Needed: the bearing in which a weighbeam's knife rocks, two for each livestock scale, 300 a year.

It is pressed into an 18 mm reamed hole in an 8 mm steel plate, and a flat cover closes the plate's outer face, so nothing may stand proud. The knife is an 8 mm square bar on its corner, cut down to 7 mm square where it runs in the bearing, with a hardened 90° edge pointing down. That edge must rest 6 mm below the hole's centre. The beam swings less than 4°, and the load on each bearing is 290 N at most.

Half a kilogram in 400 has to show on the beam, so friction must be as low as we can get it, and nothing but the edge may touch. The two plates will never be perfectly parallel. The bearing is greased now and then, but it stands outdoors.

A knife edge rocking in a hard, smooth round has very little friction, so this is a plain ring. Its bore is 12 mm, which puts the lowest point 6 mm under the centre. The knife then has about 1 mm of air at its side corners and 2 mm above it.

The bore isn't quite straight: it opens by 0.1 mm in radius toward each end. If the plates are slightly out of line, the edge rests near the ring's middle and not on a sharp rim.

The ring is 8 mm wide, flush with the plate, and has a 3 mm wall. It is turned from 16MnCr5 and case-hardened, so the skin resists the edge while the core stands the press fit and jolts. Then it is ground inside and out. The outside is 0.05 mm over the hole, with a 0.5 mm chamfer at one end to lead it in.

The part in CadQuery (millimetres):

```python
"""Beam bearing."""

import cadquery as cq

PRESS = {8: 0.03, 12: 0.04, 18: 0.05, 25: 0.07}  # added to a ground knife or ring of this size for its seat
SMALL_RING = 18
SMALL_BORE = 12
RING_W = 8
CROWN = 0.1  # the bore's radius grows so much toward each end, so that the edge rests near the middle if the plates are out of line
d = SMALL_RING
inside = SMALL_BORE

r, mouth, half = (d + PRESS[d]) / 2, inside / 2 + CROWN, RING_W / 2
result = (
    cq.Workplane("XZ")
    .moveTo(mouth, -half)
    .lineTo(r, -half)
    .lineTo(r, half - 0.5)
    .lineTo(r - 0.5, half)
    .lineTo(mouth, half)
    .threePointArc((inside / 2, 0), (mouth, -half))
    .close()
    .revolve(360, (0, 0, 0), (0, 1, 0))
)
```
